We need a brace between the back plate and the hip belt of a wearable arm exoskeleton, on the wearer's right. The plate carries a pack of about 5 kg; allow 50 N of sideways sway.

Measure from the plate's rear face, on the centreline, level with the belt's lower edge. The plate is flat there and has a 5.5 mm hole 58 right and 215 up. Four M5 screws already hold it to the belt's back, 40 to each side, at 40 and 108 up. The belt's corner is an upright cylinder of 130 mm radius, centred 135 forward and 70 right. Its top edge is 126 up. Its 5.5 mm hole is 51 forward, 170 right and 111 up, and faces 50° to the right of straight back. The pack's front stands 12 mm behind the plate, out to 112 right. Indoor use, two a year.

The two seats face 50° apart and sit at different heights, but both stand upright. Folded sheet would therefore need only one upright 50° bend, 126 mm right of the centreline, and no tool of its own. Sintered nylon needs no tool either, and lets the brace twist straight from seat to seat. It is a choice here; the shape does not force it.

It is a strip with three stretches. A flat leaf lies on the plate, a flat foot lies on the belt, both 4 mm thick, and a straight-sided web joins them. Measured level, the web is 4 mm thick at its two ends and 3.6 mm midway; square to its slanting faces it is 3.1 to 3.8 mm. The foot is 26 mm wide, so on the 130 mm radius its edges stand off by only 13² / 260 = 0.65 mm. The web starts 4 mm above the belt's top edge and so leaves the belt cleanly. One 5.5 mm hole at each end takes an M5 screw. Behind the plate, the 4 mm leaf and a 4.7 mm nut stay inside the 12 mm gap.

The plate's four screws take the sway, with under 50 N on each; the brace only steadies the plate. Alone it would break at the belt's hole: 50 N × cos 40° × 104 mm = 4.0 Nm, on (26 − 5.5) × 4² / 6 = 55 mm³, is 73 MPa, and sintered PA12 breaks at about 48 MPa.

The part in CadQuery (millimetres):

```python
"""Right stay, drawn as the left one and mirrored.

x points forward, y to the wearer's left, z up from the belt's lower edge; the plate's rear face lies at x = -155.
"""

import math
import cadquery as cq

CLEAR = {5: 5.5}  # clearance holes
SHELL_T = 5
BELT_BACK = -150
BELT_FLAT = 70
BELT_R = 130
BELT_H = 126
PLATE_HALF = 70
STAY_TOP, STAY_ANGLE, STAY_Z, STAY_T = (58, 215), 50, 111, 4


def on_belt(run, z):
    """On the belt's outer face, z outward; run is measured forward from where the curve meets the straight wing."""
    turn = min(run, 0) / BELT_R
    normal = cq.Vector(math.sin(turn), math.cos(turn), 0)
    origin = cq.Vector(BELT_BACK + BELT_R + max(run, 0), BELT_FLAT, z) + normal * BELT_R
    return cq.Plane(origin, cq.Vector(0, 0, 1).cross(normal), normal)


STAY_RUN = -math.radians(90 - STAY_ANGLE) * BELT_R


def make_left_stay():
    rear, (y, z), foot = BELT_BACK - SHELL_T, STAY_TOP, on_belt(STAY_RUN, STAY_Z)
    width, top, reach, knee = 26, z - 10, PLATE_HALF + 28, BELT_H + 4 - STAY_Z

    upper_plate = (
        cq.Workplane("YZ", origin=(rear, 0, 0))
        .polyline([(y - 10, top), (reach, top), (reach - 22, z + 10), (y - 10, z + 10)])
        .close()
        .extrude(-STAY_T)
        .edges("|X and <Y")
        .fillet(8)
        .edges(cq.selectors.NearestToPointSelector((rear - STAY_T / 2, reach - 22, z + 10)))
        .fillet(12)
        .faces(">X")
        .workplane(origin=(rear, y, z))
        .hole(CLEAR[5])
    )

    lower_plate = (
        cq.Workplane(foot)
        .moveTo(-width / 2, knee)
        .lineTo(-width / 2, -1)
        .tangentArcPoint((10, -10))
        .lineTo(width / 2 - 10, -11)
        .tangentArcPoint((10, 10))
        .lineTo(width / 2, knee)
        .close()
        .moveTo(0, 0)
        .circle(CLEAR[5] / 2)
        .extrude(STAY_T)
    )

    upper = [
        cq.Vector(rear - out, along, top)
        for out, along in ((0, reach - width), (0, reach), (STAY_T, reach), (STAY_T, reach - width))
    ]
    lower = [
        foot.toWorldCoords((along, knee, out))
        for out, along in ((0, width / 2), (0, -width / 2), (STAY_T, -width / 2), (STAY_T, width / 2))
    ]
    web = cq.Solid.makeLoft(
        [cq.Wire.makePolygon(upper, close=True), cq.Wire.makePolygon(lower, close=True)], True
    )
    return upper_plate.union(cq.Workplane(obj=web)).union(lower_plate)


result = make_left_stay().mirror("XZ")
```
